- Spreads the light of twelve small lamps into one band round a toy quadcopter's rim, and takes the first knock against walls.
- Datum: upright axis, z from the ground.
- It sits round a guard ring of outer radius 58, inner radius 57.2, z 16.3 to 20.5. Twelve lugs on that ring reach radius 60.3, z 16.3 to 17.
- The lamps stand out to radius 58.8, z 17.6 to 19.2, and must not be touched. Their strip lies round the guard ring, out to radius 58.2, z 17.05 to 19.75.
- At 0, 90, 180 and 270 degrees the guard ring's top has notches 5.4 mm wide, down to z 19.7. Inside them, columns end at z 19.
- The upper cage closes the notches at z 20.5; its feet reach radius 57.3 there.
- It goes on from above, before the upper cage, and should need no tool.
- The toy may be 135 mm across. 200,000 a year.

Single lamps should read as a band, so the ring is moulded in milky PP, 0.75 mm thick, which scatters the light and gives when it hits a wall.

Twelve lamps won't read as a band through any such wall: they are 31 mm apart and only 1.6 mm behind the skirt, so twelve bright spots show with dark between them. The lamp strip's designer is therefore asked for a chip-on-board strip in their place, with chips at most 2 mm apart, at least 185 round the rim. These lie about 2 mm behind the skirt, as far as they are apart, so their light runs together on the milky wall. To keep within the lamps' room the strip may be 0.75 mm thick, coating included, and it has to run on their 3.7 V and 60 mA. The ring is drawn to suit it.

On its two wires such a strip glows in one colour, where the lamps change theirs. The lead engineer has to agree to that and to giving up the brief's twelve lamps; with those, the ring doesn't give one band.

Its section is a quarter round of 3.7 mm radius with a straight skirt below. That keeps the inner face about 0.9 mm off the lamps and has no undercut, so the mould simply opens. Outside, the ring measures 122.4 mm.

The skirt slips over the lugs with about 0.15 mm to spare, which centres the ring. Four claws, 5 mm wide and 0.7 mm thick, lie in the notches and hook over the guard ring's inner edge, ending just above the columns. Their tops are at z 20.4. Once the upper cage is on at 20.5 they can't lift, so the ring needs neither screw nor glue.

CAD program (build123d, mm):

```python
"""Light ring. A quarter round with a straight skirt, which leaves no undercut."""

import math
from build123d import *

LAMP_ARM = 45
DRAFT = 0.8
RING_R0 = 57.15
RING_R1 = 58
RING_Z1 = 20.5
COLUMN_Z = 19
GLOW_R, GLOW_Z, GLOW_SECTION, GLOW_T, GLOW_SKIRT_Z, GLOW_LIP = 57.5, 17.65, 3.7, 0.75, 16, 0.2
CLAW_W, CLAW_T, CLAW_Z = 5, 0.7, 19.7  # four claws lie in notches of the guard ring, under the upper cage's feet
PLAY = 0.1


def tan(degrees):
    return math.tan(math.radians(degrees))


def turned(points, sweep=360, middle=0):
    """The outline of (radius, height) points, turned about z through sweep degrees centred on middle."""
    with BuildPart() as solid:
        with BuildSketch(Plane.XZ.rotated((0, 0, middle - sweep / 2))):
            Polygon(*points, align=None)
        revolve(axis=Axis.Z, revolution_arc=sweep)
    return solid.part


inside, root = GLOW_SECTION - GLOW_T, RING_R1 - 0.1
with BuildPart() as ring:
    with BuildSketch(Plane.XZ.rotated((0, 0, LAMP_ARM))), Locations((GLOW_R, GLOW_Z)):
        Circle(GLOW_SECTION)
        Circle(inside, mode=Mode.SUBTRACT)
        Polygon((GLOW_LIP, 0), (6, 0), (6, 6), (GLOW_LIP, 6), align=None, mode=Mode.INTERSECT)
        drop = GLOW_Z - GLOW_SKIRT_Z
        Polygon((inside, 0), (inside + drop * tan(DRAFT), -drop), (GLOW_SECTION + drop * tan(DRAFT), -drop), (GLOW_SECTION, 0), align=None)
    revolve(axis=Axis.Z)
    back, top = RING_R0 - PLAY, CLAW_Z + CLAW_T
    claw = [(back - CLAW_T, COLUMN_Z + PLAY), (back - 0.2, COLUMN_Z + PLAY), (back, CLAW_Z), (RING_R1 - 0.05, CLAW_Z), (RING_R1 + 0.9, RING_Z1 + 0.1), (root, RING_Z1 + 0.4), (root - 0.3, top), (back - CLAW_T, top)]
    with PolarLocations(0, 4):
        add(turned(claw, math.degrees(CLAW_W / RING_R1)))

result = ring.part
```
